- Last gear of a wheel drive. It takes the motor's torque from a pinion to the wheel's axle, at 3:1.
- Datum: the axle's centre line, with z 0 on the outer face of the inner ball bearing.
- Pinion: 18 teeth, module 1.5, 20 degrees, steel, from z 1 to 15, centres 54 mm apart.
- Axle seat: 13.98 mm, with a 5 × 5 × 10 key from z 3 to 13, sunk 3 mm.
- The axle has a 17 mm collar whose face is at z 14.
- The bearing's inner ring is 17.1 mm outside; its outer ring begins at 17.7 mm and stands still.
- The case leaves a radius of 44 mm, from z 0 to 16, and is closed and greased.
- Peak torque 4.9 N m, at up to 95 rpm.
- Ten a year.

Three times 18 teeth is 54, which also suits the 54 mm centres. The tip diameter is 84 mm, so 2 mm is left to the case all round.

The tooth force is 4.9 N m / 40.5 mm = 121 N. On a 12 mm face that bends the teeth at about 17 MPa (form factor 0.4), and the contact stress is roughly 335 MPa. Unhardened C45 takes both in grease, so there is no heat treatment to distort the teeth. At ten a year the blank is turned and bored, then hobbed on its bore to keep the teeth true to the axle.

A boss 17 mm across and 2 mm long fills the space to the bearing and touches only its inner ring. Boss and teeth together are 14 mm, so collar and bearing hold the gear endways with no extra ring. The keyway is broached right through.

The model, in build123d:

```python
"""Wheel gear. Keyed, and shut in between the axle's collar and the inner bearing.

Here z 0 is the inner face of the teeth, which is z 2 in the brief; the boss reaches down to the bearing at z -2.
"""

import math
from build123d import *

ADD = Mode.ADD
CUT = Mode.SUBTRACT
UP = (0, 0, 1)
SIDES = (1, -1)


def sin(degrees):
    return math.sin(math.radians(degrees))


def cos(degrees):
    return math.cos(math.radians(degrees))


def tan(degrees):
    return math.tan(math.radians(degrees))


def polar(r, degrees):
    return r * cos(degrees), r * sin(degrees)


DRIVE_MODULE = 1.5
GEAR_TEETH = 54
DRIVE_BACKLASH = 0.1
PINION_BORE = 8
BEARING_6001 = (12, 28, 8)
GEAR_SEAT = 14
GEAR_W = 12
GEAR_BOSS = 2
SHOULDER_D = 17


def block(x, y, z, mode=ADD):
    with Locations((sum(x) / 2, sum(y) / 2, sum(z) / 2)):
        Box(abs(x[1] - x[0]), abs(y[1] - y[0]), abs(z[1] - z[0]), mode=mode)


def holes(d, places, z0=-1, z1=30, mode=CUT):
    """Upright holes, or bosses, from z0 to z1."""
    with Locations(*[(x, y, (z0 + z1) / 2) for x, y in places]):
        Cylinder(d / 2, abs(z1 - z0), mode=mode)


def turned(points, mode=ADD):
    """A half section of (radius, z) or (radius, z, corner radius), revolved about z."""
    with BuildSketch(Plane.XZ) as half:
        with BuildLine():
            Polyline(*[p[:2] for p in points], close=True)
        make_face()
        for r, z, radius in (p for p in points if len(p) == 3):
            fillet(half.vertices().sort_by_distance((r, z, 0))[0], radius)
    revolve(half.sketch, Axis.Z, mode=mode)


def spur(module, teeth, backlash, z0, z1):
    """Involute teeth of 20 degrees, the first on +x."""
    pitch = module * teeth / 2
    base, tip, root = pitch * cos(20), pitch + module, pitch - 1.25 * module

    def half_tooth(r):
        roll = math.acos(min(base / r, 1))
        return math.degrees((math.pi * module / 2 - backlash) / (2 * pitch) + tan(20) - math.radians(20) - math.tan(roll) + roll)

    start = max(base, root + 0.3 * module)
    radii = [start + (tip - start) * f for f in (0, 0.15, 0.4, 0.7, 1)]
    foot = half_tooth(start) + math.degrees(0.2 * module / root)
    step, edges = 360 / teeth, []
    for middle in (k * step for k in range(teeth)):
        for side in SIDES:
            flank = [Vector(*polar(r, middle + side * half_tooth(r))) for r in radii]
            edges += [Edge.make_spline(flank), Edge.make_line(flank[0], polar(root, middle + side * foot))]
        edges.append(Edge.make_three_point_arc(*(polar(tip, middle + f * half_tooth(tip)) for f in (-1, 0, 1))))
        edges.append(Edge.make_three_point_arc(*(polar(root, middle + a) for a in (foot, step / 2, step - foot))))
    extrude(Pos(0, 0, z0) * Face(Wire(edges)), z1 - z0, dir=UP)


KEYWAYS = {PINION_BORE: (3, 5.4), BEARING_6001[0]: (4, 7.8), GEAR_SEAT: (5, 9.3)}  # DIN 6885, by bore: width, and depth from the axis


def keyed_bore(d, z0, z1):
    width, depth = KEYWAYS[d]
    turned([(0, z0), (d / 2 + 0.3, z0), (d / 2, z0 + 0.3), (d / 2, z1 - 0.3), (d / 2 + 0.3, z1), (0, z1)], CUT)
    block((0, depth), (-width / 2, width / 2), (z0, z1), CUT)


with BuildPart() as gear:
    spur(DRIVE_MODULE, GEAR_TEETH, DRIVE_BACKLASH, 0, GEAR_W)
    holes(SHOULDER_D, [(0, 0)], -GEAR_BOSS, 0, ADD)
    keyed_bore(GEAR_SEAT, -GEAR_BOSS, GEAR_W)

result = gear.part
```
